One side of a busbar joint, the side where its single M12 bolt enters, needs a wall that closes the 130 mm gap between two housings to IP52; 4,000 are made a year. With the bolt's axis as datum, the housings end 65 mm to either side, and covers lie 31 mm above and below, the lower one with an inside corner radius of 1.5 mm. The wall fits between a thrust plate, 74.5 mm from the run's centreline, and the covers' lips at 76 mm, and passes the bolt's 10.4 kN from a 29 x 13 mm spring washer to that plate. M4 screws come through the lower lip 22 mm below the axis, 21 mm toward the first housing and 25 mm toward the next. The housings' side edges lie 67 to 75 mm from the centreline: the first meets 6 mm foam, to be squeezed by a quarter, and the next butts on the wall.

Thrust plate and cover lips leave 1.5 mm, so the wall is 1.5 mm galvanised sheet, laser-cut and folded; 4,000 a year don't pay for a die. The bolt's force only squeezes it flat: 10,400 / 528 mm² = 20 MPa on average under the washer, which is little for steel.

Both ends are folded inward as rims 12 mm deep. They reach from 76 to 64 mm off the centreline and so cover the housings' edges at 67 to 75 mm. The wall is 125 mm long and sits 2 mm off the bolt's axis. That leaves 4.5 mm at the first housing, where the 6 mm foam is squeezed by a quarter, and 0.5 mm at the next, which is pushed up to the rim; IP52 is to be tested there.

The top is folded in too and meets the upper cover. The bottom stays open, and its edge stops 1.5 mm above the lower cover to clear the bend there. The end rims stop 3 mm below the upper cover, since the folds need open corners. At the next housing, which has no foam, that corner and the 1.5 mm at the bottom lead into the joint from behind the covers' lips. The IP52 test must include both; if they let in too much dust or water, foam has to fill them.

The bolt passes a 12.5 mm hole. The sheet would hold only two M4 threads, so two 5.4 mm holes take clinch nuts.

The part in OpenSCAD (millimetres):

```openscad
// Bolt cheek. The origin lies in its outer face, level with the bolt and 2 mm from the bolt's axis toward the next housing.
// x points to the first housing, y up and z into the joint. JOINT_X and CHEEK_X count from the first housing's end.

$fn = 96;

SIDES = [-1, 1];
HALF_H = 31;
CLINCH_HOLE = 5.4;
JOINT_X = -65;
COVER_T = 1.5;
CHEEK_X = -67;
CHEEK_L = 125;
CHEEK_T = 1.5;
CHEEK_RIM = 12;
CHEEK_HOLES = 23;
CHEEK_HOLE_Z = -22;

bolt_hole = true;

foot = COVER_T - HALF_H;
bend = 2 * CHEEK_T;  // outside radius
eps = 0.01;

// A quarter turn from straight down to +x.
function arc(centre, r) =
    [for (i = [0 : $fn / 4]) let (a = -90 + i * 360 / $fn) centre + r * [cos(a), sin(a)]];

function reversed(points) = [for (i = [len(points) - 1 : -1 : 0]) points[i]];

// The section of a bent sheet from the middle out to a rim, with the inside radius CHEEK_T.
module strip(reach) {
    centre = [reach - bend, bend];
    polygon(concat(
        [[0, 0]],
        arc(centre, bend),
        [[reach, CHEEK_RIM], [reach - CHEEK_T, CHEEK_RIM]],
        reversed(arc(centre, bend - CHEEK_T)),
        [[0, CHEEK_T]]
    ));
}

// A round hole through the sheet.
module cut(d, at) {
    translate([at[0], at[1], -eps])
        cylinder(d = d, h = CHEEK_T + 2 * eps);
}

difference() {
    union() {
        // ends
        translate([0, HALF_H - bend, 0])
            rotate([90, 0, 0])
                linear_extrude(HALF_H - bend - foot)
                    union() {
                        strip(CHEEK_L / 2);
                        mirror([1, 0]) strip(CHEEK_L / 2);
                    }

        // long side
        rotate([90, 0, 90])
            linear_extrude(CHEEK_L - 2 * bend, center = true)
                strip(HALF_H);
    }

    for (s = SIDES)
        cut(CLINCH_HOLE, [CHEEK_HOLES * s, CHEEK_HOLE_Z]);

    if (bolt_hole)
        cut(12.5, [JOINT_X - CHEEK_X, 0]);
}
```
